Each spotlight takes live current from its track through two of these springs, so we need 200,000 a year. With the turning axis as centre and the end face of the supporting post as z = 0, the spring lies in a slot 4.3 wide over a rounded bead (radius 0.9, centre 3.7 out and 1.15 down) and may lean on a wall whose foot is 1.8 out and 11.8 down; the track's conductor, 8.3 to 11 out, arrives from the side as the light is turned and ends up at z = -1.1. A 0.5 mm² wire is soldered on below z = -11.8, the current is about 0.3 A, and the pressure has to survive repeated fitting.

The difficulty is 1.1 mm of press on a blade only 4.6 long from bead to conductor. Clamped at the bead, a 0.25 × 4 strip would need 19 N and see over 2000 MPa. So it isn't clamped: it bends over the bead into a tail 15.2 long that leans on the wall, and the two flex together. I expect 3 to 5 N and about 500 MPa, within the 650 yield of spring-temper phosphor bronze.

From 9 mm out, the end slopes down at 35° as a ski, 1.8 deep, so the conductor rides up it and presses the blade down. The tip's corners are rounded to 1.5.

The strip is stamped in a progressive die and tinned. Its 0.9 bend is over three thicknesses. A 1.2 hole near the tail's end takes the wire for soldering.

The model, in OpenSCAD:

```openscad
// Contact.

$fn = 96;

BODY_H = 23;
LEDGE_T = 1.5;
CONDUCTOR_H = 7.5;
CONTACT_PRESS = 1.1;
WING_GAP = 1.7;
TRACK_Z = BODY_H + WING_GAP - LEDGE_T;
DECK_Z = TRACK_Z + CONDUCTOR_H + CONTACT_PRESS;
CONTACT_T = 0.25;
CONTACT_W = 4;
CONTACT_BEND = 0.9;
CONTACT_TIP_R = 1.5;
BEAD_Y = 3.7;
TAIL_L = 15.2;
TAIL_SLANT = 4;
CONTACT_KNEE = 9;
CONTACT_REACH = 11.6;
SKI_ANGLE = 35;
SOLDER_D = 1.2;
SOLDER_END = 1.5;
BEAD_Z = DECK_Z - CONTACT_T - CONTACT_BEND;
TAIL_STRAIGHT = TAIL_L - (CONTACT_BEND + CONTACT_T / 2) * tan(45 - TAIL_SLANT / 2);
eps = 0.01;

// The track's conductor rides up the ski and presses the blade down 1.1, with about 4.5 N; blade and tail bend together, and bear 1.4 before they yield
mid = CONTACT_T / 2;
corner = BEAD_Y - (CONTACT_BEND + mid) * tan(45 - TAIL_SLANT / 2);
tail_y = corner - TAIL_L * sin(TAIL_SLANT);
tail_z = -mid - TAIL_L * cos(TAIL_SLANT);
tip_z = -mid - (CONTACT_REACH - CONTACT_KNEE) * tan(SKI_ANGLE);

// Centres of the bends, in y and z
corner_bend = [BEAD_Y, BEAD_Z - DECK_Z];
knee_bend = [CONTACT_KNEE - (CONTACT_BEND + mid) * tan(SKI_ANGLE / 2), BEAD_Z - DECK_Z];

function arc(centre, r, from, to) =
    let (n = ceil(abs(to - from) * $fn / 360))
    [for (i = [0 : n])
        let (a = from + (to - from) * i / n)
        centre + r * [cos(a), sin(a)]];

// Outside of the bends first, then the inside
outline = concat(
    [[tail_y - mid * cos(TAIL_SLANT), tail_z + mid * sin(TAIL_SLANT)]],
    arc(corner_bend, CONTACT_BEND + CONTACT_T, 180 - TAIL_SLANT, 90),
    arc(knee_bend, CONTACT_BEND + CONTACT_T, 90, 90 - SKI_ANGLE),
    [[CONTACT_REACH + mid * sin(SKI_ANGLE), tip_z + mid * cos(SKI_ANGLE)],
     [CONTACT_REACH - mid * sin(SKI_ANGLE), tip_z - mid * cos(SKI_ANGLE)]],
    arc(knee_bend, CONTACT_BEND, 90 - SKI_ANGLE, 90),
    arc(corner_bend, CONTACT_BEND, 90, 180 - TAIL_SLANT),
    [[tail_y + mid * cos(TAIL_SLANT), tail_z - mid * sin(TAIL_SLANT)]]
);

// What rounds the two corners of the ski's tip
module tip_corners() {
    translate([0, CONTACT_REACH, tip_z])
        rotate([-SKI_ANGLE, 0, 0])
            linear_extrude(2 * CONTACT_T, center = true)
                for (side = [0, 1])
                    mirror([side, 0])
                        translate([CONTACT_W / 2 - CONTACT_TIP_R, -CONTACT_TIP_R])
                            difference() {
                                square(CONTACT_TIP_R + eps);
                                circle(CONTACT_TIP_R);
                            }
}

module solder_hole() {
    translate([0, BEAD_Y, BEAD_Z - DECK_Z])
        rotate([-TAIL_SLANT, 0, 0])
            translate([0, -CONTACT_BEND + eps, SOLDER_END - TAIL_STRAIGHT])
                rotate([90, 0, 0])
                    cylinder(d = SOLDER_D, h = 2 * CONTACT_T + eps);
}

module contact() {
    difference() {
        rotate([90, 0, 90])
            linear_extrude(CONTACT_W, center = true)
                polygon(outline);
        tip_corners();
        solder_hole();
    }
}

contact();
```
